A welding cell's base cabinet has a front opening through which engineers reach the laser and its chiller. This part is the door leaf. Datum: the centre of the opening, on the cabinet's front plane.

- Opening: 706.2 mm wide, 623.5 mm high. The leaf sits flush in it.
- Behind it runs a sealing frame 30 mm wide, its face 23.5 mm behind the front plane. It carries foam 14 mm wide and 4 mm thick along the opening's edge, to be squeezed by about a quarter.
- Hinges on the left: axis at x = -350.1, 5 mm in front of the plane, at heights of ±215 mm. Their 6 mm thick tabs reach 14 mm behind the plane. The pair carries 18 kg.
- One quarter-turn latch: 88 mm dish, 16 mm barrel with flats 13.5 mm apart, tongue reaching 58 mm.
- Opened by hand, wiped clean. Five a year.

The leaf has to be flat, light and easy to wipe, and must press evenly on the foam. I make it from 1.52 mm 304 sheet, laser-cut, with all four edges folded back. The folds stiffen the sheet and also form the sealing edge.

A 6 mm gap all round takes the hinge tabs, so the leaf is 694.2 x 611.5 mm. The folds are 20.6 mm deep. They stop 2.9 mm short of the frame and squeeze the 4 mm foam by 27 %. The side fold also gives the hinge tabs a face to be welded to. The leaf weighs about 5.7 kg, well inside the hinges' 18 kg.

The latch sits at x = 280, at mid-height. Its tongue reaches x = 338 and so overlaps the frame, which starts at 323, by 15 mm. The cut-out is a 16.3 mm circle with flats 13.8 mm apart, which stop the barrel from turning. Folds that end where their bends end leave a slit 2.8 mm wide at all four corners, which lets air and wiping water past the foam. So each fold is 2 mm longer at both ends, above the bend, where neighbours meet edge to edge, and the corners are TIG-welded shut right down to the face and dressed flush. The model shows them welded.

The model, in build123d:

```python
"""Centre door."""

from build123d import *

SIDES = (-1, 1)
SKIN = 1.52
STOUT = 2.28
PLATE_5 = 4.76
BEND_RADIUS = {SKIN: 2, STOUT: 3, PLATE_5: 6}
BASE_BOTTOM, BASE_TOP = 100, 806
TUBE = 50.8
RAIL_HEIGHT = 41.275
MULLION_X = 378.5
OPENING_HEIGHT = BASE_TOP - BASE_BOTTOM - 2 * RAIL_HEIGHT
CENTRE_OPENING = 2 * MULLION_X - TUBE
DOOR_GAP = 6
DOOR_DEPTH = 20.6
DOOR_HEIGHT = OPENING_HEIGHT - 2 * DOOR_GAP
LOCK_BARREL = 16
LOCK_FLATS = 13.5
LATCH_X = 280


def grid(along, across, x=0, y=0):
    return [(x + i * along / 2, y + j * across / 2) for i in (SIDES if along else (0,)) for j in (SIDES if across else (0,))]


def setback(thickness):
    return thickness + BEND_RADIUS[thickness]


def rounded_block(width, height, depth, radius):
    """A block on z = 0 whose lower edges are rounded."""
    with BuildPart(mode=Mode.PRIVATE) as block:
        Box(width, height, depth, align=(Align.CENTER, Align.CENTER, Align.MIN))
        fillet(block.edges().group_by(Axis.Z)[0], radius)
    return block.part


def pan(width, height, depth, thickness):
    """A sheet with all four edges folded up, and its corners welded shut and dressed flush."""
    # Above the bend, each fold is longer by the bend radius at both ends, so neighbours meet edge to edge for the weld
    add(rounded_block(width, height, depth, setback(thickness)))
    inside = rounded_block(width - 2 * thickness, height - 2 * thickness, depth, BEND_RADIUS[thickness])
    add(Pos(0, 0, thickness) * inside, mode=Mode.SUBTRACT)


def lock_cutouts(places):
    with BuildSketch() as cutouts:
        for at in places:
            with Locations(at):
                Circle(LOCK_BARREL / 2 + 0.15)
                with Locations(*grid(0, LOCK_FLATS + 0.3 + LOCK_BARREL)):
                    Rectangle(LOCK_BARREL, LOCK_BARREL, mode=Mode.SUBTRACT)
    extrude(cutouts.sketch, amount=SKIN, mode=Mode.SUBTRACT)


with BuildPart() as part:
    pan(CENTRE_OPENING - 2 * DOOR_GAP, DOOR_HEIGHT, DOOR_DEPTH, SKIN)
    lock_cutouts([Pos(LATCH_X, 0)])

result = part.part
```
